Job: pass the torque of a bronze wheel on to a hardened steel wheel, in the gearbox of a racing-car steering servo.

The pinion turns on a fixed, hardened 2 mm pin. It stands on a flat post at zero, and a roof at +5.5 mm limits it above. The bronze wheel's hub surrounds it from +0.2 to +2.6 mm; that hub is at least 6.4 mm outside and must be fixed to the pinion. The steel wheel has 47 teeth, module 0.3, 20 degrees, shift -0.4, with its face from +3.4 to +5.4 mm and its axis 8.85 mm away.

At stall the torque is up to 0.16 N m, and the speed reaches 1,500 rpm in both directions. Play here is felt at the steering arm. Everything is greased and enclosed. 3,000 a year.

From 2 x 8.85 / 0.3 - 47 the pinion has 12 teeth. A shift of +0.4 avoids undercut and suits the wheel. At stall they carry 0.16 / 0.0018 = about 90 N on 2 mm of face, so I use 16MnCr5, hobbed and then case-hardened to match its mate.

Wheel and pinion are joined on the teeth themselves. Over the lower 2.6 mm they are turned down to 3.8 mm, with a chamfer to start them in the hub's toothed socket. The full teeth above form a shoulder for the hub, and the torque passes by shape, so the press can stay light.

The bore is reamed to 2.02 mm. That leaves 0.02 mm on the pin, little enough for the arm's play, and a wall of about 0.5 mm under the teeth. A length of 5.4 mm gives 0.1 mm of end play between post and roof. Both mouths of the bore are chamfered.

The model, in CadQuery:

```python
"""Second pinion."""

import math
import cadquery as cq


class Gear:
    def __init__(self, module, teeth, shift, tip_d, backlash=0.01, angle=20):
        self.module, self.teeth, self.shift, self.tip_d = module, teeth, shift, tip_d
        self.backlash, self.angle = backlash, angle  # backlash comes off each gear's teeth


SECOND_PINION = Gear(0.3, 12, 0.4, 4.4)
FINE_LEAD_IN = 0.15
LEAD_IN = 0.2
PIN_D = 2
PIN_BORE = 2.02
SECOND_L = 5.4
SECOND_STUB = 2.6
SECOND_STUB_D = 3.8


def polar(r, degrees):
    return r * math.cos(math.radians(degrees)), r * math.sin(math.radians(degrees))


def root_d(gear):
    return gear.module * (gear.teeth - 2.5 + 2 * gear.shift)


def toothed(gear):
    """An involute gear's outline with round roots and a tooth on +X."""
    angle, pitch_r, step = math.radians(gear.angle), gear.module * gear.teeth / 2, 360 / gear.teeth
    base_r, low, high = pitch_r * math.cos(angle), root_d(gear) / 2, gear.tip_d / 2
    foot = max(low + 0.4 * gear.module, base_r)
    thick = gear.module * (math.pi / 2 + 2 * gear.shift * math.tan(angle)) - gear.backlash

    def half(r):
        slope = math.acos(min(base_r / r, 1))
        return math.degrees(thick / 2 / pitch_r + math.tan(angle) - angle - math.tan(slope) + slope)

    radii = [foot + (high - foot) * share for share in (0, 0.25, 0.6, 1)]
    outline = cq.Workplane("XY").moveTo(*polar(foot, -half(foot)))
    for at in (k * step for k in range(gear.teeth)):
        outline = (
            outline
            .spline([polar(r, at - half(r)) for r in radii[1:]], includeCurrent=True)
            .threePointArc(polar(high, at), polar(high, at + half(high)))
            .spline([polar(r, at + half(r)) for r in radii[-2::-1]], includeCurrent=True)
            .threePointArc(polar(low, at + step / 2), polar(foot, at + step - half(foot)))
        )
    return outline.close()


def turned(*points):
    """A half section through (diameter, z) points, revolved about Z."""
    return (
        cq.Workplane("XZ")
        .polyline([(d / 2, z) for d, z in points])
        .close()
        .revolve(360, (0, 0, 0), (0, 1, 0))
    )


def compound_pinion(gear, length, stub, stub_d, bore):
    """A pinion whose teeth are turned down, and chamfered, over the length of the stub that its wheel is pressed onto."""
    mouth = PIN_D + 2 * FINE_LEAD_IN
    depth = (mouth - bore) / 2
    blank = turned(
        (mouth, 0),
        (stub_d - 2 * LEAD_IN, 0),
        (stub_d, LEAD_IN),
        (stub_d, stub),
        (2 * gear.tip_d, stub),
        (2 * gear.tip_d, length),
        (mouth, length),
        # Too small to grind, so the bore is reamed to size before any hardening and not lapped after it
        (bore, length - depth),
        (bore, depth),
    )
    return toothed(gear).extrude(length).intersect(blank)


def make_second_pinion():
    return compound_pinion(SECOND_PINION, SECOND_L, SECOND_STUB, SECOND_STUB_D, PIN_BORE)


result = make_second_pinion()
```
